Two of these, side by side, form a sliding beam that carries a post-driving mast out from a tracked machine.

Datum: y along the beam from its mast end, x from the beam's middle.
- y = 0: welded to a 20 mm rail. y = 1,100: welded to a 20 mm end plate.
- Slides 500 mm between plastic pads, each 96 × 56 mm on its face: above and below, 151.5 mm apart; and outside, at x = ±170.75. Shims set this gap of 0.75 mm at each pad. The pads lie at y = 210 and 570 drawn in, 710 and 1,070 drawn out.
- A cylinder and its bracket, 170 mm wide, stand between the two and need |x| < 85 free.
- Worst bending in one member: 9.7 kN m at y = 710. Worst pad load: 35.5 kN.
- At y = 0, up to 8.6 kN m come and go with each post, 300,000 times.
- Greased, dusty, wet.
- 50 a year.

The pads fix the height at 150 mm and the outer faces; the width is mine. The member is a closed box, 80 × 150 mm and 1,100 mm long, welded from four S355 strips: 80 × 8 above and below, and between them two sides of 134 × 10. The stock tube of this height, 100 × 150 × 8, would reach in to x = 70, where the cylinder's bracket needs 85, and 55 m a year is too little to have another size rolled. A closed section resists twist and, once straightened, gives flat ways without machining. The sides are bevelled and welded from outside, along the corners, where no pad runs. Eighty millimetres leave 180 mm between the pair for the cylinder, 5 mm a side more than it needs.

Its section modulus is about 139,600 mm³. The worst bending makes 9.7 kN m / 139,600 = 69 MPa, which is easy for the tube. The seam at the mast end is harder: 8.6 kN m make up to 62 MPa at each post, so that weld has a finite life and must be inspected. A fillet round a rectangular hollow section, with a throat as thick as the wall, stands 36 MPa for 2 million cycles, so here 2,000,000 × (36 / 62)³ = some 390,000 posts, against the 300,000 needed.

That seam sets the width and the thicker sides. A tube of 60 × 150 × 8 has a modulus of only 95,500 mm³: its seam would see 90 MPa and last 2,000,000 × (36 / 90)³ = 128,000 posts, less than half the need.

The box has a price: four long welds pull it out of line, so it must be straightened before it is fitted. But its corners are square, so each pad bears on its whole face, and the worst at 35.5 kN / (96 × 56) = 6.6 MPa. I accept that wear on a pad that can be replaced. No holes weaken the tube.

CAD program (CadQuery, mm):

```python
"""Beam tube, welded from four strips and drawn about its own middle: Z is the brief's y, from the mast end; X is the width and Y the height."""

import cadquery as cq

BEAM_H = 150
BEAM_TUBE = 80
BEAM_END = -500
TRACK_RAIL_Y = 600
w = BEAM_TUBE
h = BEAM_H
wall = 8  # strips above and below
side_wall = 10  # strips between them, thicker for the life of the mast-end weld
length = TRACK_RAIL_Y - BEAM_END

result = (
    cq.Workplane("XY")
    .rect(w, h)
    .rect(w - 2 * side_wall, h - 2 * wall)
    .extrude(length)
)
```
